In a meter test switch, a current transformer is shorted through a clip on one pole and the hinge of the pole to its left. We need the conductor between them, lying in a moulded phenolic base. It carries 30 A for as long as the short lasts, and 600 A for one second. Nothing moves.

Take the clip's screw as datum. The clip's foot is 9.5 mm front to back. The second joint is 20.6 mm to the left and 17.5 mm behind, under a spring leaf's foot 13.2 mm wide that ends 23.9 mm behind; the hinge stands on that foot. Both feet bear at the same height, and a #8-32 screw passes up through each joint.

Stay 6 mm clear of other live metal: the left pole's front leaf, 8 mm in front, and the clip pole's own hinge, 14.3 mm wide and starting 12 mm behind.

Boxes are damp, at -30 to 60 °C. Yearly need: 30,000.

Both joints are at one height, so the link can be a flat blank, pierced and cut from 1.5 mm copper strip in one die. Nickel plating protects the contact faces in the damp.

The shortest route would be a diagonal, but a 6.75 mm strip would pass within 3 mm of the clip pole's hinge. The link therefore runs straight across to the left pole and then turns back, which keeps it 7.2 mm from that hinge.

The crossing is 6.75 mm wide. Its front edge lies 2 mm ahead of the clip's screw, which leaves the required 6 mm to the front leaf. Its section is 6.75 x 1.5 = 10.1 mm², so 30 A gives 3 A/mm². At 600 A it carries 59 A/mm², which warms copper by roughly 18 K in one second.

Both ends widen to 9.5 mm, to give the clip and the leaf a seat around the screws. The 4.5 mm holes leave the #8 screws about 0.3 mm of play.

The model, in FreeCAD:

```python
"""Shorting link."""

import math

import FreeCAD as App
import Part
from FreeCAD import Vector

PITCH = 20.6
CONTACT_Y = 17.5
SCREW_HOLE = 4.5
JAW_W = 12.7
LEAF_END = CONTACT_Y + JAW_W / 2
LINK_T = 1.5
LINK_W = 9.5
LINK_FRONT = -2
LINK_OUTLINE = [(LINK_W / 2, LINK_W / 2, 1), (LINK_W / 2 - PITCH, LINK_W / 2, 1), (LINK_W / 2 - PITCH, LEAF_END, 1), (-LINK_W / 2 - PITCH, LEAF_END, 1),
                (-LINK_W / 2 - PITCH, LINK_FRONT, 8), (-LINK_W - LINK_FRONT, LINK_FRONT, 1), (-LINK_W / 2, -LINK_W / 2, 1), (LINK_W / 2, -LINK_W / 2, 1)]
LINK_HOLES = [(0, 0), (-PITCH, CONTACT_Y)]


def rounded(corners):
    """The face inside corners (x, y, radius)."""
    points = [Vector(x, y, 0) for x, y, radius in corners]
    arcs = []
    for i, (x, y, radius) in enumerate(corners):
        corner = points[i]
        before = (points[i - 1] - corner).normalize()
        after = (points[(i + 1) % len(points)] - corner).normalize()
        half = before.getAngle(after) / 2
        setback = radius / math.tan(half)
        middle = (before + after).normalize() * (radius / math.sin(half) - radius)
        arcs.append((corner + before * setback, corner + middle, corner + after * setback))

    edges = []
    for i, (start, middle, end) in enumerate(arcs):
        edges.append(Part.LineSegment(arcs[i - 1][2], start).toShape())
        edges.append(Part.Arc(start, middle, end).toShape())
    return Part.Face(Part.Wire(edges))


link = rounded(LINK_OUTLINE).extrude(Vector(0, 0, LINK_T))
for x, y in LINK_HOLES:
    link = link.cut(Part.makeCylinder(SCREW_HOLE / 2, LINK_T, Vector(x, y, 0)))

result = link
Part.show(result)
```
